This bracket hangs the right drive servo, and one corner of a battery holder, under the deck of a small dancing robot. One is needed a year.

Datum: the deck's underside above the middle of the axle; x to the right wheel, y to the rear, z up, in mm.

- Deck: 4.3 holes at (58, 6), (35.5, 6) and (43, 22).
- Servo: case 40.4 × 19.8, from x 27.5 to 63.5, middle at y 10, z −12.6. Its flanges seat at x 54.1, with holes 48 apart in y and 10 in z.
- The lead's grommet stands 2.5 out of the case's front end, from x 29 to 33. The servo goes in from below with its lead on.
- Battery holder: top at z −26, one screw hole at (52, 41).
- Wheel: middle at x 71.5, inner side at x 66.7; up to 15 N upward and 0.4 Nm about the shaft.
- Indoor use, handled by children.

A single bracket with holes in two directions suits filament printing. PETG is tough enough for knocks and takes thread-forming screws.

A 2.4 mm plate lies against the deck, with an 8.5 mm wall at each end of the servo and 0.3 mm of play at both ends and above. The deck screws sit right above the servo case, so their heads are countersunk flush.

The flanges screw to the ends of the walls, into 2.8 mm pilots 13 mm deep. The wheel load pulls the lower pair with 15 × 17.4/10 = 26 N, or 13 N a screw.

The front wall starts at x 35, 2 mm clear of the grommet, so the lead passes as the servo rises. The rear wall runs down to z −26 and carries a 7 mm boss for the battery holder's screw.

Printed with the plate on the bed, walls and boss rise straight up and the countersinks open upward.

CAD program (CadQuery, mm):

```python
"""Right cradle."""

import cadquery as cq

WHEEL_D = 68
AXLE_Z = WHEEL_D / 2
SERVO_L = 40.4
SERVO_W = 19.8
SERVO_MID = 10  # from the shaft to the middle of the case
SERVO_X = 27.5  # from the robot's middle to the case's bottom
FLANGE_Z = 26.6
FLANGE_HOLES = (48, 10)
CRADLE_PLATE, CRADLE_IN, CRADLE_OUT, CRADLE_L, CRADLE_PLAY = 2.4, 26.5, 64, 58, 0.3
CRADLE_R, SERVO_ROOM = 2, SERVO_W + 2 * CRADLE_PLAY
CRADLE_H = CRADLE_PLATE + SERVO_ROOM
FLANGE_PILOT, FLANGE_PILOT_L, HOLDER_PILOT, HOLDER_PILOT_L = 2.8, 13, 2.4, 9  # for thread-forming screws
FRONT_WALL_IN = 35  # the front wall stops short of the servo's grommet, so that the servo goes in with its lead on
HOLDER_BOSS_D = 7
NYLON_SCREWS = [(58, 6), (35.5, 6), (43, 22)]
NYLON_HEAD_D = 7.5
DECK_Z = AXLE_Z + CRADLE_H - SERVO_ROOM / 2
M4_CLEAR = 4.3
HOLDER_X = 32
HOLDER_Y = 21  # the packs hang behind the axle, so that their weight keeps the caster down
HOLDER_HOLES = (40, 40)
HANGER_L = 26
COLUMN_X, COLUMN_Y = HOLDER_X - HOLDER_HOLES[0] / 2, HOLDER_Y - HOLDER_HOLES[1] / 2
HOLDER_BOSS = (COLUMN_X + HOLDER_HOLES[0], COLUMN_Y + HOLDER_HOLES[1])

flange = SERVO_X + FLANGE_Z
axle = AXLE_Z - DECK_Z
wall = (CRADLE_L - SERVO_L) / 2 - CRADLE_PLAY

body = (
    cq.Workplane("XY", origin=((CRADLE_IN + CRADLE_OUT) / 2, SERVO_MID, 0))
    .rect(CRADLE_OUT - CRADLE_IN, CRADLE_L)
    .extrude(-CRADLE_PLATE)
    .edges("|Z")
    .fillet(CRADLE_R)
)
for end, inner, height in ((-1, FRONT_WALL_IN, CRADLE_H), (1, CRADLE_IN, HANGER_L)):
    outside, inside = (">Y", "<Y") if end > 0 else ("<Y", ">Y")
    foot = (
        cq.Workplane("XY", origin=(inner, SERVO_MID + end * (CRADLE_L - wall) / 2, -height))
        .box(flange - inner, wall, height, centered=(False, True, False))
        .edges(f"|Z and <X and {outside}")
        .fillet(CRADLE_R)
        .edges(f"|X and <Z and {inside}")
        .chamfer(0.6)
    )
    body = body.union(foot)

boss = (
    cq.Workplane("XY", origin=(*HOLDER_BOSS, 0))
    .circle(HOLDER_BOSS_D / 2)
    .extrude(-HANGER_L)
    .moveTo(-HOLDER_BOSS_D / 4, -HOLDER_BOSS_D / 4)
    .rect(HOLDER_BOSS_D / 2, HOLDER_BOSS_D / 2)
    .extrude(-HANGER_L)
)
body = body.union(boss)

flange_pilots = (
    cq.Workplane("YZ", origin=(flange, SERVO_MID, axle))
    .rarray(*FLANGE_HOLES, 2, 2)
    .circle(FLANGE_PILOT / 2)
    .extrude(-FLANGE_PILOT_L)
)
holder_pilot = (
    cq.Workplane("XY", origin=(*HOLDER_BOSS, -HANGER_L))
    .circle(HOLDER_PILOT / 2)
    .extrude(HOLDER_PILOT_L)
)
body = body.cut(flange_pilots).cut(holder_pilot)

# the screws' heads sit in the plate's underside
underside = cq.Plane(origin=(0, 0, -CRADLE_PLATE), xDir=(1, 0, 0), normal=(0, 0, -1))
result = (
    body.copyWorkplane(cq.Workplane(underside))
    .pushPoints([(x, -y) for x, y in NYLON_SCREWS])
    .cskHole(M4_CLEAR, NYLON_HEAD_D, 90)
)
```
